In a drawing toy, a crank pin moves a flat arm whose far side is guided by a fixed post; the arm carries the pen over turning paper. Datum: the crank pin's hole.

- Crank pin: 2 mm steel, circling at a radius of 5 or 10 mm. Sloppy fit here makes the pen rock. Collars 5.2 mm across hold the arm from above and below, with 0.15 mm of float.
- Post: 2 mm steel, 61 mm from the crank's axis. The arm must slide and turn on it. Collars 5.2 mm across sit above and below.
- The paper's centre is 73 mm from the crank's axis, opposite the post.
- Pen holder: held by one M2 bolt, with the pen 27.5 mm from it. A choice of bolt positions is wanted. The holder has a part that hangs below the arm's level, 21 mm from the bolt.
- Load: 3 N sideways at the pen, at most 87 mm from the crank pin.
- As light as possible; 20,000 a year.

A light, flat bar with holes is a job for 2 mm plywood and a laser, with no tool to pay for. It is 151 x 12 mm.

The post comes between 51 and 71 mm from the pin on the long stroke. The slot runs from 40 to 82 mm, so it never reaches an end, and 7 mm of wood closes it at the tail. It is 3 mm wide: the rod slides freely, at the price of 0.5 mm of play each way, and the collars still span it.

The crank hole is cut small and drilled to 2.1 mm, because a laser's edge isn't true enough for a close fit. In 2 mm of wood even this fit would let the arm tilt by nearly 3 degrees; the collars on the crank pin keep it under 2.

The first bolt hole is 44 mm out, which puts the pen at 71.5 mm, close over the paper's centre. Seven more reach out to 59 mm. The arm ends 18 mm past the first, short of the holder's hanging part.

The 3 N push gives about 5 MPa beside the crank hole, which is little for plywood.

The model, in build123d:

```python
"""Arm."""

from build123d import *

PLY = 2
CUT_CLEAR = 2.4
ARM_W = 12
ARM_R = 2
ARM_TAIL, ARM_TIP = 89, -62
SLOT_FROM, SLOT_L, SLOT_W = 40, 42, 3
SWIVEL_X, ARM_HOLE_STEP = -44, 2.5
CRANK_HOLE = 2.1  # drilled, as a cut hole would let the pen rock
ARM_HOLES = [(SWIVEL_X - (4 * group + i) * ARM_HOLE_STEP, j * ARM_HOLE_STEP) for group in (0, 1) for i, j in ((0, 0), (1, 1), (1, -1), (2, 0))]

with BuildPart() as arm:
    with BuildSketch():
        with Locations(((ARM_TAIL + ARM_TIP) / 2, 0)):
            RectangleRounded(ARM_TAIL - ARM_TIP, ARM_W, ARM_R)
        with Locations((SLOT_FROM + SLOT_L / 2, 0)):
            Rectangle(SLOT_L, SLOT_W, mode=Mode.SUBTRACT)
        with Locations(*ARM_HOLES):
            Circle(CUT_CLEAR / 2, mode=Mode.SUBTRACT)
    extrude(amount=PLY)
    Hole(CRANK_HOLE / 2)

result = arm.part
```
